Torque leaves a strain-wave gear through this piece and enters a robot's arm: 50 N m steadily, 75 N m at peak, in both directions.

Take the arm's mounting face as zero and measure back toward the gear, in mm. The arm has a centring recess 43 across and 1.5 deep, and eight M5 screws come from it on a 32 circle, the first at 0°. A ball bearing, 40 × 52 × 7, sits from 2.5 to 9.5 and carries the arm's weight on that side. At 9.5 the gear's flexible cup bolts on: its boss is 3.5 thick with a 16 bore, and eight M5 screws come from the cup's side on a 24 circle, the first at 22.5°.

A cable tube, 10 in diameter, runs through the middle in a rubber bush 14 × 8 that must not slip toward the gear. Forty a year.

Sixteen M5 screws pull on a disc only 9.5 mm thick, which decides the material. In 42CrMo4 the full thickness gives strong threads; in aluminium they would be the weak point. At 75 N m each screw on the 24 mm circle carries 75 / (8 × 0.012) = 780 N sideways, which the clamped faces take by friction.

The two circles are offset by 22.5°, so the holes lie between each other with about 1.7 mm of steel left. All are tapped right through.

The hub is turned. A 40.01 mm land takes the bearing's inner ring, and a collar of 42.96 mm holds that ring and centres in the arm's recess. At the back a 15.96 mm spigot centres the gear's cup. The bore is 14 mm for the rubber bush and narrows to 11 mm behind it, which stops the bush and still clears the cable tube.

CAD program (build123d, mm):

```python
"""Output hub."""

from math import cos, radians, sin
from build123d import *

CUT, ADD = Mode.SUBTRACT, Mode.ADD
HANGING = (Align.CENTER, Align.CENTER, Align.MAX)
WAYS = {"X": Vector(1, 0, 0), "Y": Vector(0, 1, 0), "Z": Vector(0, 0, 1)}
PITCH = {2: 0.4, 2.5: 0.45, 3: 0.5, 4: 0.7, 5: 0.8, 6: 1, 8: 1.25, 12: 1.75}
TAP_DRILL = {2: 1.6, 2.5: 2.05, 3: 2.5, 4: 3.3, 5: 4.2, 6: 5, 8: 6.8}
SLIP = 0.04
LEAD_IN = 0.5
K5 = 0.01


def polar(r, angle, centre=(0, 0)):
    return centre[0] + r * cos(radians(angle)), centre[1] + r * sin(radians(angle))


def circle_of(d, count, start=0, centre=(0, 0)):
    return [polar(d / 2, start + k * 360 / count, centre) for k in range(count)]


OUTPUT_BORE = 14
OUTPUT_HUB_D = 43
HOUSING_END = -2.5
CUP_BOSS_Z = (-13, -9.5)
CUP_BORE = 16
CUP_SCREWS = circle_of(24, 8, 22.5)
OUTPUT_SCREWS = circle_of(32, 8)


def point(axis, level, u, v):
    return {"X": (level, u, v), "Y": (u, level, v), "Z": (u, v, level)}[axis]


def on(way, level, points, frame=Pos()):
    """Places on a face that looks toward way ("+X", "-Z", ...); their z points out of it."""
    normal = WAYS[way[1]] * (1 if way[0] == "+" else -1)
    return [frame * Plane(point(way[1], level, *p), z_dir=normal).location for p in points]


def outline(*corners):
    """A polygon; a third number rounds that corner."""
    with BuildSketch() as sketch:
        Polygon(*[c[:2] for c in corners], align=None)
        for c in corners:
            if len(c) > 2:
                fillet(sketch.vertices().sort_by_distance((*c[:2], 0))[0], c[2])
    return sketch.sketch


def turned(*profile, mode=ADD, frame=Pos()):
    """Revolves (diameter, z) corners about z; a third number chamfers that corner."""
    corners = []
    for k, corner in enumerate(profile):
        here = Vector(corner[0] / 2, corner[1])
        sides = [Vector(c[0] / 2, c[1]) for c in (profile[k - 1], profile[(k + 1) % len(profile)])]
        corners += [here + (s - here).normalized() * corner[2] for s in sides] if len(corner) > 2 else [here]
    section = outline(*[(c.X, c.Y) for c in corners]).moved(frame * Plane.XZ.location)
    revolve(section, Axis(frame.position, Plane(frame).z_dir), mode=mode)


def drilled(places, d, depth):
    with Locations(*places):
        Cylinder(d / 2, depth, align=HANGING, mode=CUT)


def tapped(places, m, depth, through=False):
    drilled(places, m, depth)
    if not through:
        drilled(places, TAP_DRILL[m], depth + 2 * PITCH[m])


back, land = CUP_BOSS_Z[1], 40 + K5
with BuildPart() as hub:
    turned((11, back - 3), (CUP_BORE - SLIP, back - 3, 0.3), (CUP_BORE - SLIP, back), (land, back, LEAD_IN), (land, HOUSING_END), (OUTPUT_HUB_D - SLIP, HOUSING_END), (OUTPUT_HUB_D - SLIP, 0, LEAD_IN),
           (OUTPUT_BORE, 0, LEAD_IN), (OUTPUT_BORE, -9), (11, -9))
    tapped(on("+Z", 0, OUTPUT_SCREWS + CUP_SCREWS), 5, -back, through=True)

result = hub.part
```
